In a drone's nose, a level shelf carries the power distribution board, 0.3 kg with its connectors. Positions are from the aircraft's centre, forward and to each side. The shelf lies on two frame blocks with M4 threads at 148.5 by 66.7 mm and 171.5 by 99 mm; the outer screws, M4 x 12, must also reach 2 mm into the spars below the blocks' 8 mm roof. Arm leads rise through 20 mm bushes at 152.4 by 88 mm. The board needs four supports, at 170 and 288 mm forward and 76 mm to each side, and must stand 8 mm clear. A bulkhead ends at 122 mm, side walls stand 216 mm apart, and the nose leaves room up to 310 mm. It has to come out for service; 150 are needed a year.

At 0.3 kg the load is small, so the shelf is one flat piece of 2 mm 5052 sheet. Laser cutting needs no tool for 150 a year and places every hole in one setting.

The thickness also suits the outer screws: 12 mm less 2 mm of sheet and 8 mm of block leaves the 2 mm that must enter the spar. So the same screws hold the shelf and lock the arms.

The plan is 214 mm wide, 1 mm clear of each wall. It starts at the bulkhead's face and runs to 296 mm, just past the board's front supports, narrowing to 170 mm. Four 4.2 mm holes take pressed-in stand-offs, which lift the board by 8 mm. The two 20 mm holes hold the leads' bushes. A window of 108 x 112 mm under the board takes out about 65 g and leaves a frame round it that carries all the supports.

The part in CadQuery (millimetres):

```python
"""Front deck."""

import math
import cadquery as cq

SIDES = (1, -1)
CLEAR = {2.2: 2.5, 2.5: 2.9, 3: 3.4, 4: 4.5, 5: 5.5, 6: 6.6, 10: 11}
LEVELS = {"front": (30, 469, 450), "middle": (90, 587, 335), "rear": (150, 528, 495)}  # of the arms: bearing, height, radius at which the hull's fairing round each one ends
SHEET = 2
WALL_X = 240
BULKHEAD_X = 122
DECK_SCREW_AT = (162, -16.5)
WIRE_R = 176
WIRE_HOLE = 20
LOCK_R = 198
DECK_X, DECK_Y, DECK_TIP_Y = {"front": 296, "rear": 282}, 107, 85
BOARD_X = 229
BOARD_SCREW = (59, 76)


def corners(x, y):
    return [(a * x, b * y) for a in SIDES for b in SIDES]


SLANT = math.radians(LEVELS["front"][0])
SPAR_WAY, SPAR_SIDE = cq.Vector(math.cos(SLANT), math.sin(SLANT)), cq.Vector(-math.sin(SLANT), math.cos(SLANT))
WIRE_AT, LOCK_AT, DECK_SCREW = SPAR_WAY * WIRE_R, SPAR_WAY * LOCK_R, SPAR_WAY * DECK_SCREW_AT[0] + SPAR_SIDE * DECK_SCREW_AT[1]
STANDOFF_HOLE = 4.2
BOARD_SCREWS = [(BOARD_X + x, y) for x, y in corners(*BOARD_SCREW)]
DECK_SCREWS = [(p.x, b * p.y) for p in (DECK_SCREW, LOCK_AT) for b in SIDES]
end = "front"
windows = [(BOARD_X - 2, 108, 112)]

half = [(BULKHEAD_X, DECK_Y), (WALL_X, DECK_Y), (DECK_X[end], DECK_TIP_Y)]
sheet = (
    cq.Workplane("XY")
    .polyline([(x, -y) for x, y in half] + half[::-1])
    .close()
    .extrude(SHEET)
    .edges("|Z")
    .fillet(5)
    .faces(">Z")
    .workplane(origin=(0, 0, 0))
    .pushPoints(DECK_SCREWS)
    .hole(CLEAR[4])
    .pushPoints([(WIRE_AT.x, b * WIRE_AT.y) for b in SIDES])
    .hole(WIRE_HOLE)
    .pushPoints(BOARD_SCREWS)
    .hole(STANDOFF_HOLE)
)
for x, length, width in windows:
    window = cq.Workplane("XY").box(length, width, 3 * SHEET).edges("|Z").fillet(10)
    sheet = sheet.cut(window.translate((x, 0, SHEET / 2)))

result = sheet
```
